A shaft is wanted to carry 3 rpm out of a gearbox through its cover. Take the cover's outer face as zero, outward positive. The cover is 2 mm thick.

The main bush, 2.5 mm bore, spans -1.5 to +1.5 mm. The tail bush, 2 mm bore, spans -14.9 to -11.9 mm, with the gearbox floor at its far end. Inside, a brass wheel with a 2 mm bore must sit from -3.75 to -2.25 mm. Outside, a brass pinion with a 2.5 mm bore must sit from 1.75 to 9.55 mm. Wheel and pinion also limit the end play, 0.25 mm each way. A frame plate crosses the axis at 18.6 mm.

Under overload the shaft passes 21 mN m. At their pitch radii of 2.4 and 5.1 mm, the pinion takes 9.3 N sideways, 3.9 mm outside the main bush's middle, and the wheel 4.4 N. One of the two gears has to go on after the shaft is through the cover. The bushes are oil-filled bronze. 20,000 a year.

Because the cover lies between the two gears, the diameters grow in one direction only: 1.96, 2.1, 2.46, 2.6 and 5.7 mm. The pinion slides on from the tail up to the head. The shaft then passes through the cover, and the wheel follows from the tail.

Such steps suit cold heading from C10C wire at this volume. The shaft is zinc plated, and the journals are then ground to bare steel, 0.04 mm under their bushes, because soft zinc would wear off into the oil-filled bronze.

The wheel's seat is knurled to 2.1 mm, and the 2.46 mm journal's shoulder sets its place. The main journal runs on under the pinion's inner half and centres it. Only the outer 3.9 mm is knurled, to 2.6 mm, and grips. The head is 1.5 mm thick and stops the pinion.

Bending at the main bush is 9.3 × 3.9 = 36 N mm, about 25 MPa in 2.46 mm. The thin tail is stressed more. If both tooth loads add up, the tail bush, 13.4 mm from the main one, takes (36 + 4.4 × 3) / 13.4 = 3.7 N. At the step behind the wheel, 9.45 mm from the tail bush's middle, that makes 35 N mm, about 47 MPa in 1.96 mm. C10C yields at 200 MPa or more. The shaft is 25.45 mm long, and its tail stands 0.5 mm off the gearbox floor, or 0.25 mm with the end play taken up.

CAD program (build123d, mm):

```python
"""Drive shaft. z = 0 is its tail end, 14.4 mm inside the cover's outer face, and z points outward.
The stations (_Z) count from the motor's rear face; the cover's outer face is at REAR_Z, 31.2."""

from build123d import *

RUN = 0.04  # off a journal's diameter
KNURL = 0.1  # on a knurled seat's diameter
FLOAT = 0.25  # end play at each thrust face
LEAD_IN = 0.2
CAN_L = 15.5
CUP_T = 0.8
CUP_H = 13.7
COVER_T = 2
CARRIER_Z = CAN_L + CUP_T
COVER_Z = CAN_L + CUP_H
LAST_WHEEL_T = 1.5
LAST_WHEEL_Z = COVER_Z - FLOAT - LAST_WHEEL_T
LAST_WHEEL_BORE = 2
DRIVE_PINION_BORE = 2.5
DRIVE_PINION_L, DRIVE_HEAD_D, DRIVE_HEAD_T = 7.8, 5.7, 1.5
REAR_Z = COVER_Z + COVER_T
TAIL_BUSH = (2, 5, 1.5, 8, 1.5)
DRIVE_BUSH = (2.5, 6, 1.5, 9, 1.5)
DRIVE_PINION_Z = REAR_Z + DRIVE_BUSH[4] + FLOAT
DRIVE_SHAFT_Z = CARRIER_Z + 2 * FLOAT


def half_section(points, radii=()):
    """Half section through (radius, z) points, for a revolve; radii: (index of a point, its fillet)."""
    with BuildSketch() as section:
        Polygon(*points, align=None)
        for index, radius in radii:
            fillet(section.vertices().sort_by_distance((*points[index], 0))[0], radius)
    return Plane.XZ * section.sketch


def stepped(steps, chamfer=LEAD_IN):
    """(radius, z) outline of a solid shaft from (diameter, z of its end) steps, with both ends chamfered."""
    points, z = [(0, 0)], 0
    for diameter, end in steps:
        points += [(diameter / 2, z), (diameter / 2, end)]
        z = end
    first, last = points[1][0], points[-1][0]
    return [(0, 0), (first - chamfer, 0), (first, chamfer), *points[2:-1], (last, z - chamfer), (last - chamfer, z), (0, z)]


DRIVE_STEPS = [(d, z - DRIVE_SHAFT_Z) for d, z in (
    (TAIL_BUSH[0] - RUN, LAST_WHEEL_Z - LEAD_IN),
    (LAST_WHEEL_BORE + KNURL, LAST_WHEEL_Z + LAST_WHEEL_T),
    (DRIVE_BUSH[0] - RUN, DRIVE_PINION_Z + DRIVE_PINION_L / 2),
    (DRIVE_PINION_BORE + KNURL, DRIVE_PINION_Z + DRIVE_PINION_L),
    (DRIVE_HEAD_D, DRIVE_PINION_Z + DRIVE_PINION_L + DRIVE_HEAD_T))]

with BuildPart() as shaft:
    revolve(half_section(stepped(DRIVE_STEPS)), Axis.Z)

result = shaft.part
```
